Cover for the encoder at the back of a servo motor, 5,000 a year, IP65, painted surroundings at about 100 °C. All depths run back from the face it sits on.

That face carries a round pilot, 79.96 mm across and 3 high, and M4 threads at (±40, ±28). Inside, the encoder is 48 mm across and ends at 28 mm. Its plug ends at 34, and its lead then loops at 30 mm radius as far back as 45 mm.

The cable leaves upward, 24 mm back, through a small cover with a flat foot 30 x 42 mm centred at 21 mm. Two M3 screws hold that cover, 25.5 mm back and 16 mm either side; they reach 7.5 mm in. A rubber bush 9 mm across dips into the opening.

The cap may reach 60 mm back. It comes off for service.

The cap has to clear a looped lead, seal on a round pilot and offer a flat for the cable outlet. A deep cup with a flange and a pad is a natural die casting, so it is A380, with the seat turned and the pad milled.

It is 50 mm long and about 85 mm across, with side walls of 3.3 to 3.8 mm. The outside leans 0.8° and the inside 1.5°, so it leaves the die. The interior is 47 mm deep, 2 mm more than the lead needs.

The flange is 5 mm thick, and its notched square outline reaches out to the M4 screws, whose heads clear the round body by 2.5 mm. At the mouth, a step 2.2 wide and 1.15 deep holds a 1.5 mm O-ring round the pilot.

The pad lies 43 mm above the axis. The wall is only 4 mm thick at its middle, but the round inside falls away to the sides, so the M3 threads get over 7 mm. A 14 mm hole passes the bush.

The model, in build123d:

```python
"""Encoder cap.

z = 0 is the face it sits on; the cap runs back from there toward -z, and y is up.
Stations (X_...) count along the shaft from the motor's front flange face, 221 mm ahead of that seat; back is negative.
"""

import functools
import math
from build123d import *

STOCK = 0.5  # machining stock on the die castings
DRAFT = 1.5
ROOT_R = 0.6
EDGE = 0.5  # left between the flange and the milled pad
CLEAR = {3: 3.4, 4: 4.5, 5: 5.5, 6: 6.6, 8: 9}
ORING_DEPTH = 1.15
ORING_WIDTH = 2.2
HOUSING_L = 191
FLANGE_T = 15
REAR_T = 15
REAR_CORNER_R = 2
BOSS, BOSS_FLAT, BOSS_NOTCH, BOSS_NOTCH_R = 90, 66, 36, 3
CAP_PILOT_D = 80
CAP_PILOT_H = 3
CAP_D, CAP_L, CAP_FLANGE_T, CAP_WALL, CAP_EDGE_R, CAP_DRAFT = 85, 50, 5, 3, 1.5, 0.8
CAP_SCREW_X = 40
CAP_SCREW_Y = 28
PAD_W, PAD_TOP = 42, 43
CAP_HOLE = 14
OUTLET_SCREW_X = -4.5
OUTLET_SCREW_Y = 16
OUTLET_BUSH_X = -3
X_HOUSING = -FLANGE_T
X_REAR = X_HOUSING - HOUSING_L
X_CAP = X_REAR - REAR_T
X_OUTLET = -242


def corners_of(x, y):
    return [(x, y), (-x, y), (-x, -y), (x, -y)]


def lean(height, angle):
    return height * math.tan(math.radians(angle))


def outline(points, plane=Plane.XY):
    """A face from corners (u, v) or (u, v, radius)."""
    with BuildSketch() as sketch:
        Polygon(*[p[:2] for p in points], align=None)
        for radius in {p[2] for p in points if len(p) > 2}:
            round_ones = [Vector(p[:2]) for p in points if p[2:] == (radius,)]
            fillet([v for v in sketch.vertices() if any((Vector(v) - p).length < 1e-6 for p in round_ones)], radius)
    face = sketch.face()
    return plane * (face if face.normal_at().Z > 0 else -face)


def section(points):
    """A half section from corners (radius, z), to revolve about z."""
    return outline(points, Plane.XZ)


def quartered(quarter):
    """A whole outline from its corners in the first quadrant."""
    half = quarter + [(-x, y, *r) for x, y, *r in reversed(quarter)]
    return half + [(-x, -y, *r) for x, y, *r in half]


CAP_SCREWS = corners_of(CAP_SCREW_X, CAP_SCREW_Y)
OUTLET_SCREWS = [(OUTLET_SCREW_X, side * OUTLET_SCREW_Y) for side in (1, -1)]
BOSS_CORNERS = quartered([(BOSS / 2, BOSS_FLAT / 2, REAR_CORNER_R), (BOSS_NOTCH, BOSS_NOTCH, BOSS_NOTCH_R), (BOSS_FLAT / 2, BOSS / 2, REAR_CORNER_R)])
CAP_BORES = [(CAP_PILOT_D / 2 + ORING_WIDTH, 0), (CAP_PILOT_D / 2 + ORING_WIDTH, -ORING_DEPTH), (CAP_PILOT_D / 2 + 0.3, -ORING_DEPTH),
             (CAP_PILOT_D / 2, -ORING_DEPTH - 0.3), (CAP_PILOT_D / 2, -CAP_PILOT_H - 1)]
CAP_TOP = Plane(origin=(0, PAD_TOP, -X_CAP), x_dir=(0, 0, 1), z_dir=(0, 1, 0))  # its x is the station
CAP_OUTLET_HOLES = [(X_OUTLET + x, y) for x, y in OUTLET_SCREWS]
X_CAP_HOLE = X_OUTLET + OUTLET_BUSH_X
PAD_START = -CAP_FLANGE_T - EDGE


def cap_radius(z):
    """The cap's outside, which has its nominal size halfway along."""
    return CAP_D / 2 + lean(z + (CAP_L + CAP_FLANGE_T) / 2, CAP_DRAFT)


@functools.cache
def cap_casting():
    with BuildPart() as part:
        extrude(outline(BOSS_CORNERS, Plane.XY.offset(STOCK)), -CAP_FLANGE_T - STOCK, taper=DRAFT)
        slope = lean(CAP_L - CAP_FLANGE_T, CAP_DRAFT)
        with BuildSketch(Plane.XY.offset(-CAP_FLANGE_T)) as body:
            Circle(cap_radius(-CAP_FLANGE_T))
            Rectangle(PAD_W + slope, PAD_TOP + 0.2 + slope, align=(Align.CENTER, Align.MIN))
            fillet([v for v in body.vertices() if 0 < v.Y < PAD_TOP], 2)
        extrude(amount=CAP_FLANGE_T - CAP_L, taper=CAP_DRAFT)
        fillet(part.edges().group_by(Axis.Z)[0], CAP_EDGE_R)
        fillet(part.faces().filter_by(Plane.XY).sort_by(Axis.Z)[1].inner_wires()[0].edges(), ROOT_R)
        mouth, floor = CAP_PILOT_D / 2 - 0.3, CAP_WALL - CAP_L
        revolve(section([(0, STOCK), (mouth, STOCK), (mouth - lean(STOCK - floor, DRAFT), floor, 2), (0, floor)]), Axis.Z, mode=Mode.SUBTRACT)
    return part.part


with BuildPart() as part:
    add(cap_casting())
    revolve(section([(0, 1), (BOSS, 1), (BOSS, 0), *CAP_BORES, (0, CAP_BORES[-1][1])]), Axis.Z, mode=Mode.SUBTRACT)
    with Locations((0, PAD_TOP, PAD_START)):
        Box(BOSS, CAP_WALL, CAP_L, align=(Align.CENTER, Align.MIN, Align.MAX), mode=Mode.SUBTRACT)
    with Locations(*CAP_SCREWS):
        Hole(CLEAR[4] / 2, CAP_FLANGE_T + 1)
    with BuildSketch(CAP_TOP):
        with Locations((X_CAP_HOLE, 0)):
            Circle(CAP_HOLE / 2)
        with Locations(*CAP_OUTLET_HOLES):
            Circle(3 / 2)
    extrude(amount=-PAD_TOP / 2, mode=Mode.SUBTRACT)

result = part.part
```
